Please design the sheet for a three-phase stator that stands inside a ring of 28 magnets. The motor gives 1.72 N m at peak, and its field alternates at up to 417 Hz.

Dimensions are from the axis. The stack is bonded on a fixed aluminium tube, 39.96 mm across with a flat 19.48 mm out at 0°. The magnets' inner faces lie on 60.8 mm. They are 5.5 mm wide and 10 mm long, and put about 0.8 T in the gap.

Each phase has eight coils in series, one coil to a tooth. A coil is 17 turns of wire, 0.66 mm over its enamel, wound in place through the slot mouths. The slots get 0.2 mm of insulation first.

A motor takes 28 sheets, so we need 42,000 a year. Losses should stay near 2 W, as the case is closed and warm.

At 417 Hz eddy currents decide the material. Their loss goes with thickness squared, so 0.2 mm sheet cuts it to a third against 0.35 mm. I use NO20, 0.2 mm thick; 49 sheets make 9.8 mm, just inside the magnets' length. A motor thus takes 49 sheets instead of 28, so please plan for 73,500 a year in place of 42,000. At that number a progressive die pays, and it cuts bore and rim at one station so that they run true.

Three phases of eight coils give 24 teeth. The rim is 60 mm, for a 0.4 mm air gap. A tooth is 2.5 mm wide and carries about 0.8 × 5.5 / 2.5 = 1.8 T. The back iron takes half that flux, so 1.6 mm is enough, at 1.4 T.

A 0.35 mm sheet of M270-35A would miss the 2 W. At 417 Hz that steel loses about 45 W/kg at 1.5 T, and the loss goes with flux density squared. That is 65 W/kg in 33 g of teeth and 39 W/kg in 16 g of back iron, or 2.8 W, and about 3 W with the tooth heads. Some 1.3 W of it is eddy loss, which the 0.2 mm sheet cuts to 0.4 W, for about 2.1 W in all.

The tooth heads are 1 mm thick at the rim and hold the coils in. The slot mouths are 1.8 mm, or 1.4 mm after insulation, and pass the wire easily. Slot corners have a 0.3 mm radius, so the coating covers them. The 40 mm bore has a flat at 19.5 mm that lines up every sheet.

The part in build123d (millimetres):

```python
"""Stator lamination."""

import math
from build123d import *

STATOR_D = 60
STATOR_BORE = 40
STATOR_FLAT = 19.5
TEETH, TOOTH_BODY_W, BACK_IRON_D, SHOE_D, SLOT_MOUTH, SLOT_CORNER = 24, 2.5, 43.2, 58, 1.8, 0.3
SHEET_T = 0.2  # NO20; 49 sheets make the stack
OUTWARD = (Align.MIN, Align.CENTER)


def polar(r, angle):
    return r * math.cos(math.radians(angle)), r * math.sin(math.radians(angle))


def corners_on(sketch, d):
    return [v for v in sketch.vertices() if abs(math.hypot(v.X, v.Y) - d / 2) < 1e-4 and abs(v.Y) > 1e-4]


def keyed_bore(gap=0):
    """The stator's bore with its flat; less the bond gap it is the tube that carries the stator."""
    with BuildSketch() as bore:
        Circle(STATOR_BORE / 2 - gap)
        with Locations((STATOR_FLAT - gap, 0)):
            Rectangle(2, STATOR_BORE, align=OUTWARD, mode=Mode.SUBTRACT)
    return bore.sketch


def stator_slot(coat=0):
    """One winding slot on +x, bare or inside its coat; its mouth runs out past the stator's rim."""
    outer_d, inner_d = SHOE_D - 2 * coat, BACK_IRON_D + 2 * coat
    with BuildSketch() as slot:
        Polygon((0, 0), polar(STATOR_D, -180 / TEETH), polar(STATOR_D, 180 / TEETH), align=None)
        Circle(outer_d / 2, mode=Mode.INTERSECT)
        Circle(inner_d / 2, mode=Mode.SUBTRACT)
        for side in (-1, 1):
            Rectangle(STATOR_D, TOOTH_BODY_W + 2 * coat, rotation=side * 180 / TEETH, align=OUTWARD, mode=Mode.SUBTRACT)
        fillet(corners_on(slot, outer_d) + corners_on(slot, inner_d), SLOT_CORNER - coat)
        with Locations((SHOE_D / 2, 0)):
            Rectangle(STATOR_D - SHOE_D + 1, SLOT_MOUTH - 2 * coat)
    return slot.sketch


def slotted_disc(d, coat=0):
    with BuildSketch() as disc:
        Circle(d / 2)
        with PolarLocations(0, TEETH, 180 / TEETH):
            add(stator_slot(coat), mode=Mode.SUBTRACT)
    return disc.sketch


with BuildPart() as lamination:
    with BuildSketch():
        add(slotted_disc(STATOR_D))
        add(keyed_bore(), mode=Mode.SUBTRACT)
    extrude(amount=SHEET_T)

result = lamination.part
```
